A terminal box stands on the flat top of a motor, and the joint between them has to keep out hosed water (IP65). The box's foot is 120 x 60 mm with 4 mm corners. From its middle, four 7 mm metal feet at 53 mm lengthwise and 14 mm across hold the faces 1.3 mm apart; each stands in a spot face in the motor's top, 8.5 mm across and 0.5 mm deep. Two flanged bushes lie in the same gap: one is 23 x 39 mm with 7.5 mm corners, centred 30 mm forward; the other is 20 mm round, 26.5 mm rearward and 16 mm to one side. A joint line in the motor's top crosses the foot 13 mm rearward of the middle. Yearly need: 3,000.

The feet fix the gap, so the seal has to be soft enough to let them touch metal. I use closed-cell EPDM foam, 2 mm thick, squeezed to 1.3 mm, or 35 %. It is flat, and a steel-rule die cuts the outline and all six openings in one stroke.

The sheet covers the whole foot instead of running as a narrow frame, so foam lies over the joint line on its full width and 3.25 mm remains between that line and the round opening. The openings clear the bushes' flanges by 0.25 mm and the feet by 0.2 mm all round, so neither is trapped on foam. The narrowest strip, outside the feet, is 3.3 mm wide. Its inner 0.55 mm hangs over the spot face, where the gap is 1.8 mm, so 2.75 mm of it gets the full squeeze and does the sealing.

The model, in build123d:

```python
"""Base gasket."""

from build123d import *

GASKET_T = 2
STOP_D = 7  # the box's metal feet
FOOT_L = 120
FOOT_W = 60
BASE_SCREW = (53, 14)
WINDOW_X, WINDOW = -30, (20, 36, 6)  # length, width and corner radius: the phase plug passes through its bush
SIGNAL_HOLE, SIGNAL_HOLE_D = (26.5, 16), 17  # the encoder plug passes through its bush
BUSH_FLANGE_W = 1.5


def corners(x, y):
    return [(x, y), (-x, y), (-x, -y), (x, -y)]


def window(z, grow=0):
    length, width, radius = WINDOW
    with BuildSketch(Plane.XY.offset(z)) as opening:
        RectangleRounded(length + 2 * grow, width + 2 * grow, radius + grow)
    return opening.sketch


clear = BUSH_FLANGE_W + 0.25
with BuildPart() as gasket:
    with BuildSketch():
        RectangleRounded(FOOT_L, FOOT_W, 4)
        with Locations((WINDOW_X, 0)):
            add(window(0, clear), mode=Mode.SUBTRACT)
        with Locations(SIGNAL_HOLE):
            Circle(SIGNAL_HOLE_D / 2 + clear, mode=Mode.SUBTRACT)
        with Locations(*corners(*BASE_SCREW)):
            Circle(STOP_D / 2 + 0.2, mode=Mode.SUBTRACT)
    extrude(amount=GASKET_T)

result = gasket.part
```
